The outlet end of a feed auger needs a bearing. The auger's core is a plain stainless pipe, 21.3 mm outside with a pipe's tolerance. It turns at 60 rpm for up to three hours a day in pellets and dust. If a pellet jams at the rim, the push on this bearing reaches 475 N.

Datum: the front face of the 3 mm wall that holds the bearing; the feed is behind it.
- Wall: 32.1 mm hole, with M5 nuts 22 mm above and below the axis.
- Pipe: passes the wall and ends 5 mm in front of the datum; a plug's head adds 3 mm.
- Last flight: ends 79 mm behind the wall's rear face.

Electronics lie in front of the wall, so no dust may get through. Greasing isn't possible, as the bearing stands in the feed. It must come out to the front for replacement. 400 a year.

No dust may pass, so the bush is a cup: its bore is blind, and the pipe ends inside it. That also does away with a seal.

Acetal runs dry on stainless pipe and takes up no water to speak of. The pipe sits in it over 20 mm, so the worst pressure is 475 / (21.3 × 20) = 1.1 MPa. The 22 mm bore leaves 0.7 mm, enough for a pipe that isn't machined.

A 31.8 mm spigot, 15 mm long, passes the wall and centres the bush. The 58 mm flange lies on the front and takes two M5 screws, so the bush is drawn out forward without touching the auger. The flange is 14 mm thick because the bore runs 10 mm into it: that gives the plug's head 2 mm of room and leaves a 4 mm floor. The whole shape is turned from rod, and only the two screw holes are drilled.

The part in CadQuery (millimetres):

```python
"""Auger bush."""

import cadquery as cq

CLEAR = {3: 3.4, 4: 4.5, 5: 5.5, 6: 6.6, 8: 9, 10: 11, 12: 13.5}
AUGER_BUSH, BUSH_FLOOR = (22, 31.8, 15, 58, 14), 4  # bore, spigot, its length, flange and its thickness; the closed end
BUSH_SCREW = 22
SIDES = (1, -1)


def turned(profile):
    """Revolves (diameter, z) points about Z."""
    return (
        cq.Workplane("XZ")
        .polyline([(d / 2, z) for d, z in profile])
        .close()
        .revolve(360, (0, 0), (0, 1))
    )


def bush_profile(bore, outside, length, collar, thickness):
    """A flanged bush: the flange stands on z = 0, and the shank hangs below."""
    return [
        (bore, 0.5 - length),
        (bore + 1, -length),
        (outside - 1, -length),
        (outside, 0.5 - length),
        (outside, 0),
        (collar, 0),
        (collar, thickness),
        (bore + 1, thickness),
        (bore, thickness - 0.5),
    ]


def make_auger_bush():
    """Closed at its outer end, so that no dust reaches the electronics. z = 0 is the wall's front face; z points forward and y up."""
    bore, thickness = AUGER_BUSH[0], AUGER_BUSH[4]
    profile = [
        *bush_profile(*AUGER_BUSH)[:-2],
        (0, thickness),
        (0, thickness - BUSH_FLOOR),
        (bore, thickness - BUSH_FLOOR),
    ]
    return (
        turned(profile)
        .faces(">Z")
        .workplane(origin=(0, 0, 0))
        .pushPoints([(0, y * BUSH_SCREW) for y in SIDES])
        .hole(CLEAR[5])
    )


result = make_auger_bush()
```
